On a rotary stage the hub turns in a crossed roller bearing. This part holds the bearing's inner ring on the hub and turns with both. Heights are from the mounting face.

- Bearing: bore 35 mm, lower face at z 20.5. The inner ring's face ends at 45.5 mm diameter; beyond it the outer ring stands still.
- Hub: 35 mm shaft ending at z 22.2, inside the bearing. Eight M3 threads in its end on a 27 mm circle from 22.5°, 6.2 mm deep.
- A lip seal of 14 mm outside diameter sits in the hub's end. It must come out downward with this part in place.
- A fixed 8 mm stem stands on the axis; its flange, 28 mm across, reaches up to z 15.
- 5.3 N m of tilting moment on the bearing, 350 rpm.
- 150 stages a year, one in each.

The worn seal must pass through this ring, so its bore is 16 mm for a 14 mm seal. The threads on 27 mm and the bearing's face set the rest.

The hub ends 1.7 mm inside the bearing. A step of 34.8 mm therefore rises 1.4 mm into the bearing's bore. It centres the ring and stops 0.3 mm short of the hub, so the whole screw force lands on the bearing and presses it against the hub's shoulder.

The outside is 41 mm: enough to bear on a 3 mm wide strip of the inner ring's face, and clear of the still outer ring. Holding 5.3 N m needs 2 × 5.3 / 0.019 = 560 N, or 70 N for each of eight screws.

Below the bearing the ring is 5 mm thick and ends at z 15.5, half a millimetre over the stem's flange. The screws have to be countersunk for that. I turn it from 303 bar, part it off, face it and drill it from below.

The part in OpenSCAD (millimetres):

```openscad
// Inner clamp. Presses the bearing's inner ring against the hub's shoulder; the lip seal comes out through its bore

$fn = 180;
eps = 0.01;

EDGE = 0.3;
LEAD_IN = 0.5;
CLEAR = 3.4;
SUNK = 6.72;  // heads of ISO 10642
BEARING_ID = 35;
BEARING_Z = 20.5;
INNER_SHOULDER = 41;
CLAMP_GAP = 0.3;
HUB_FOOT = 22.2;
CLAMP_SCREWS = 8;
CLAMP_T = 5;
INNER_CLAMP_Z = BEARING_Z - CLAMP_T;
INNER_CLAMP_BORE = 16;
INNER_CLAMP_PCD = 27;

INNER_CLAMP = [
    [INNER_CLAMP_BORE / 2, HUB_FOOT - CLAMP_GAP],
    [BEARING_ID / 2 - 0.1, HUB_FOOT - CLAMP_GAP, EDGE],
    [BEARING_ID / 2 - 0.1, BEARING_Z],
    [INNER_SHOULDER / 2, BEARING_Z, EDGE],
    [INNER_SHOULDER / 2, INNER_CLAMP_Z],
    [INNER_CLAMP_BORE / 2, INNER_CLAMP_Z, LEAD_IN]
];

function xy(p) = [p[0], p[1]];

function toward(p, q, d) = p + (q - p) * d / norm(q - p);

// The corners of a profile, with those that carry a third number broken by so much.
function chamfered(points) =
    let (n = len(points))
    [
        for (k = [0 : n - 1])
            let (p = points[k])
            each len(p) == 2
                ? [p]
                : [for (j = [k + n - 1, k + 1]) toward(xy(p), xy(points[j % n]), p[2])]
    ];

module circle_of(pcd, count, start = 0) {
    for (k = [0 : count - 1])
        rotate(start + 360 * k / count)
            translate([pcd / 2, 0, 0])
                children();
}

// A hole up into a face that looks down, with a 90 degree mouth of that diameter.
module drill(d, deep, mouth) {
    translate([0, 0, -eps]) {
        cylinder(h = deep + eps, d = d);
        cylinder(h = mouth / 2 + eps, r1 = mouth / 2 + eps, r2 = 0);
    }
}

difference() {
    rotate_extrude()
        polygon(chamfered(INNER_CLAMP));
    translate([0, 0, INNER_CLAMP_Z])
        circle_of(INNER_CLAMP_PCD, CLAMP_SCREWS, 180 / CLAMP_SCREWS)
            drill(CLEAR, HUB_FOOT - INNER_CLAMP_Z, SUNK);
}
```
